The housing swings ±125° on the end of a robot's forearm and holds the tool drive. Measure from the wrist centre, with y along the bend axis and the tool toward −x; millimetres.

- Bend drive: 136 body, 176 flange seated at y = 78, twelve M6 on a 158 circle.
- Opposite support: a 35 × 62 × 14 bearing, y = −47 to −61, with grease behind it.
- Tool drive: 112 body, 140 flange seated at x = −132, twelve M5 on a 126 circle. Its input gear is 52 across, and the screw on it reaches in to x = −67.
- A slanted shaft lies on the line from (0, −97) to (−168, 0) in the plane z = 0. It ends 112 along that line, with a 52 gear at that end.
- That shaft's cover seats at y = −71 with six M5. It must return to its place within a few hundredths.
- Between the supports: the forearm's hub, up to 112 across, and its neck, 72 across at 72 from the centre and 85 at 122.
- Zero gauges: a 6 pin along y at x = 79, z = 0, through the bend drive's seat into the forearm; a blind 6 hole on top at x = −123, for a bridge from the tool flange.
- Peak torque 800 N m in bend, 470 N m at the tool.
- Keep within 100 of the bend axis in z.
- 1,000 needed yearly.

Two drives and a gear shaft must keep their angles to each other, so one rigid piece holds both drives' seats and the face that locates the shaft's cover. It is a fork in A356, sand-cast with cores for the gear room and the bend drive's ring, then milled from five sides. The fork's inner faces fall back 1° from the parting plane z = 0 toward their rims: 1 mm at the cheek and 1.5 mm at the ring. Without this draft, the pattern would tear the sand.

The forearm's neck sweeps through the fork. I cut its way at both ends of the bend with a cone that starts at 38 mm radius and widens with the neck, which leaves at least 2 mm round it. The cheek beside the forearm is 112 mm high and hollow, with 14 mm walls round its rim; the slanted shaft runs through it to the tool drive.

The support bearing's seat is 0.03 mm under size, because warm aluminium loosens on steel. A groove 65 mm across and 2.7 mm wide takes an O-ring round the outer ring, to stop leaks and creep. Two reamed holes for 6 mm dowels, set far apart on the cover face, bring the cover back to its place and keep the gears in mesh.

The model, in CadQuery:

```python
"""Bending housing."""

import math
import cadquery as cq

XP, XM, YP, YM, ZP, ZM = (1, 0, 0), (-1, 0, 0), (0, 1, 0), (0, -1, 0), (0, 0, 1), (0, 0, -1)
B_RANGE = (-125, 125)
DRAFT = 2
STOCK = 3
LEAD_IN = 0.5
PRESS = 0.03
FIRM = 0.02
HOME_D = 6  # reamed holes for the zero gauges: a pin through to the forearm for the bend, a bridge from the tool flange for the tool
PITCH = {5: 0.8, 6: 1}
RED_B_BODY, RED_B_FLANGE, RED_B_BOLT_CIRCLE = 136, 176, 158
RED_T_BODY, RED_T_FLANGE, RED_T_BOLT_CIRCLE = 112, 140, 126
SLANT = 30  # the slanted shaft against the T axis
SLANT_Y = -97  # where it crosses the B axis
SLANT_WAY = (-math.cos(math.radians(SLANT)), math.sin(math.radians(SLANT)), 0)
B6007_OUTSIDE, B6007_WIDTH = 62, 14
GROOVE_W = 2.7
SUPPORT_GROOVE = 65  # for the O-ring that seals round the support bearing and keeps its outer ring from creeping
NECK_R = 36
B_SEAT_Y, T_SEAT_X = 78, -132
T_HOME_X = -123
CHEEK_Y = -47
COVER_Y = -71
CHEEK_R = 56
GEAR_COVER_SCREWS = [(x, s * z) for x, z in ((42, 26), (-30, 49.5), (-102, 49.5)) for s in (-1, 1)]
COVER_DOWELS, COVER_DOWEL_D = [(-66, 49), (8, -49)], 6  # they locate the slanted shaft against both its mates


def frame(at=(0, 0, 0), out=ZP):
    """The plane through at that faces out."""
    along = XP if abs(out[0]) < 0.01 else YP if abs(out[0]) > 0.99 else ZP
    return cq.Plane(at, along, out)


def polar(radius, angle):
    return radius * math.cos(math.radians(angle)), radius * math.sin(math.radians(angle))


def eased(corners):
    """The points of each corner (u, v, radius): one if sharp, three if rounded."""
    out = []
    for k, corner in enumerate(corners):
        here, size = cq.Vector(*corner[:2]), corner[2] if len(corner) > 2 else 0
        if not size:
            out.append([here])
            continue
        a, b = ((cq.Vector(*corners[j % len(corners)][:2]) - here).normalized() for j in (k - 1, k + 1))
        half = a.getAngle(b) / 2
        crown = here + (a + b).normalized() * (size / math.sin(half) - size)
        leg = size / math.tan(half)
        out.append([here + a * leg, crown, here + b * leg])
    return out


def closed(corners, on):
    here = corners[0][0]
    path = cq.Workplane(on).moveTo(here.x, here.y)
    for points in corners:
        if (points[0] - here).Length > 1e-5:
            path = path.lineTo(points[0].x, points[0].y)
        if len(points) == 3:
            path = path.threePointArc(*[(p.x, p.y) for p in points[1:]])
        here = points[-1]
    return path.close()


def outline(corners, on="XY"):
    return closed(eased(corners), on)


def box_corners(u0, u1, v0, v1, radius=0):
    return [(u0, v0, radius), (u1, v0, radius), (u1, v1, radius), (u0, v1, radius)]


def belt(circles, on):
    """The outline that a belt takes anticlockwise round circles (u, v, radius)."""
    normals = [math.degrees(math.atan2(v1 - v0, u1 - u0) - math.acos((r0 - r1) / math.hypot(u1 - u0, v1 - v0)))
               for (u0, v0, r0), (u1, v1, r1) in zip(circles, circles[1:] + circles[:1])]
    arcs = []
    for k, (u, v, r) in enumerate(circles):
        span = (normals[k] - normals[k - 1]) % 360
        arcs.append([cq.Vector(u, v) + cq.Vector(*polar(r, normals[k - 1] + span * f)) for f in (0, 0.5, 1)])
    return closed(arcs, on)


def side(y):
    """A sketch plane at y with u = x and v = z; it faces -y."""
    return frame((0, y, 0), YM)


def spin(profile, on):
    """Revolves corners (radius, z) about the plane's normal."""
    return outline(profile, cq.Plane(on.origin, on.xDir, on.yDir * -1)).revolve(360, (0, 0, 0), (0, 1, 0))


def fit(on, d, depth):
    """A bearing or reducer seat with a lead-in."""
    return spin([(0, -depth), (d / 2, -depth), (d / 2, -LEAD_IN), (d / 2 + LEAD_IN, 0), (0, 0)], on)


def tapped(at, m, thread, depth=0, pitch=0):
    pitch = pitch or PITCH[m]
    depth = depth or thread + 2 * pitch
    return at.circle(m / 2).extrude(-thread).union(at.circle((m - pitch) / 2).extrude(-depth))


B_SEAT_AT, T_SEAT_AT = (0, B_SEAT_Y, 0), (T_SEAT_X, 0, 0)
SLANTED = frame((0, SLANT_Y, 0), SLANT_WAY)
FORK_FALL = math.tan(math.radians(1))  # draft of the fork's inner faces, from the parting plane z = 0 toward their rims


def cheek(on, inset=0):
    r = CHEEK_R - inset
    return outline([(-126 + inset, -r, 22 - inset), (r, -r, r), (r, r, r), (-126 + inset, r, 22 - inset)], on)


def wrist_skin():
    wrist = cheek(side(0)).extrude(-COVER_Y + STOCK)
    fork = outline([(70, CHEEK_Y + 2), (-42, CHEEK_Y + 2, 20), (-79, -22, 20), (-93, 2), (70, 2)]).val()
    for hand in (1, -1):  # room for the forearm
        room = cq.Solid.extrudeLinear(fork, [], cq.Vector(-FORK_FALL, -FORK_FALL, hand) * 70)
        wrist = wrist.cut(cq.Workplane(obj=room))
    for x, z in (polar(1, end) for end in B_RANGE):  # and for its neck at both ends of the bend
        wrist = wrist.cut(spin([(0, 58), (NECK_R + 2, 58), (NECK_R + 10, 122), (0, 122)], cq.Plane((0, 0, 0), YP, (x, 0, z))))
    wrist = wrist.union(spin(
        [(0, 60), (15, 60, 8), (RED_T_FLANGE / 2, 106, 22), (RED_T_FLANGE / 2, STOCK - T_SEAT_X), (0, STOCK + 2 - T_SEAT_X)],
        frame(out=XM),
    ))
    # the bend drive's ring, its inner face cut back from y = 50
    ring = (
        belt([(0, 0, RED_B_FLANGE / 2), (-106, 24, 16), (-106, -24, 16)], side(B_SEAT_Y - 6))
        .extrude(23, taper=DRAFT)
        .faces("<Y").edges().fillet(6)
    )
    ring = ring.cut(
        outline([(50, 0), (50 + 90 * FORK_FALL, 90), (40, 90), (40, -90), (50 + 90 * FORK_FALL, -90)], frame((-130, 0, 0), XP))
        .extrude(220)
    )
    wrist = wrist.union(ring)
    wrist = wrist.union(cq.Workplane(frame((0, B_SEAT_Y - 10, 0), YP)).circle((RED_B_FLANGE - 1) / 2).extrude(10 + STOCK))
    web = cq.Solid.makeLoft([
        outline(box_corners(*row), side(y)).val()
        for y, *row in ((20, -116, -76, -30, 30, 12), (56, -118, -66, -38, 38, 14))
    ])
    return wrist.union(cq.Workplane(obj=web))


def wrist_cores():
    room = (
        cheek(side(-10), 14).extrude(100)
        .cut(
            outline(
                [(70, CHEEK_Y - B6007_WIDTH), (-36, CHEEK_Y - B6007_WIDTH), (-38, -54), (-83, -28, 14), (-96, -8), (70, -8)],
                frame((0, 0, -70)),
            ).extrude(140)
        )
        .union(spin([(0, 65), (15, 65, 4), (53, 99, 10), (53, 175), (0, 175)], frame(out=XM)))
        .union(spin([(0, 102), (28, 102, 2), (28, 113, 2), (0, 113)], SLANTED))
    )
    ring = cq.Workplane(frame((0, B_SEAT_Y - 34, 0), YP)).circle(RED_B_BODY / 2 - STOCK).extrude(74)
    return [room, ring]


def wrist_cuts():
    cover = side(COVER_Y)
    b_seat, t_seat = frame(B_SEAT_AT, YP), frame(T_SEAT_AT, XM)
    cuts = [
        # cover face
        cq.Workplane(cover).center(-35, 0).rect(190, 118).extrude(STOCK + 1),
        # bearing face
        cq.Workplane(side(CHEEK_Y - B6007_WIDTH + 1)).circle(34).extrude(2),
        # cover screws
        tapped(cq.Workplane(cover).pushPoints(GEAR_COVER_SCREWS), 5, 11),
        # dowel holes
        cq.Workplane(cover).pushPoints(COVER_DOWELS).circle((COVER_DOWEL_D - FIRM) / 2).extrude(-14),
        # reducer B face and seat
        cq.Workplane(b_seat).circle(RED_B_FLANGE / 2 + 2).extrude(STOCK + 1),
        fit(b_seat, RED_B_BODY, 30),
        # support bearing
        fit(frame((0, CHEEK_Y + 2, 0), YP), B6007_OUTSIDE - PRESS, B6007_WIDTH + 2),
        # O-ring groove
        cq.Workplane(frame((0, CHEEK_Y - (B6007_WIDTH - GROOVE_W) / 2, 0), YP)).circle(SUPPORT_GROOVE / 2).extrude(-GROOVE_W),
        # case bolts B
        tapped(cq.Workplane(b_seat).polarArray(RED_B_BOLT_CIRCLE / 2, 15, 360, 12), 6, 15, 29),
        # home hole
        cq.Workplane(b_seat).pushPoints([(RED_B_BOLT_CIRCLE / 2, 0)]).circle(HOME_D / 2).extrude(-29),
        # reducer T face and seat
        cq.Workplane(t_seat).circle(RED_T_FLANGE / 2 + 2).extrude(6),
        fit(t_seat, RED_T_BODY, 23),
        # case bolts T
        tapped(cq.Workplane(t_seat).polarArray(RED_T_BOLT_CIRCLE / 2, 15, 360, 12), 5, 11),
    ]
    # grease ports
    for z, out in ((-CHEEK_R + 1, ZM), (CHEEK_R - 1, ZP)):
        port = frame((-92, -48, z), out)
        cuts.append(tapped(cq.Workplane(port), 10, 11, 16, 1))
        cuts.append(cq.Workplane(port).circle(9).extrude(3))
    # home hole
    home = frame((T_HOME_X, 0, RED_T_FLANGE / 2 - 1), ZP)
    cuts.append(cq.Workplane(home).circle(HOME_D / 2).extrude(-8))
    cuts.append(cq.Workplane(home).circle(5).extrude(4))
    return cuts


part = wrist_skin()
for tool in wrist_cores() + wrist_cuts():
    part = part.cut(tool, clean=False)

result = part
```
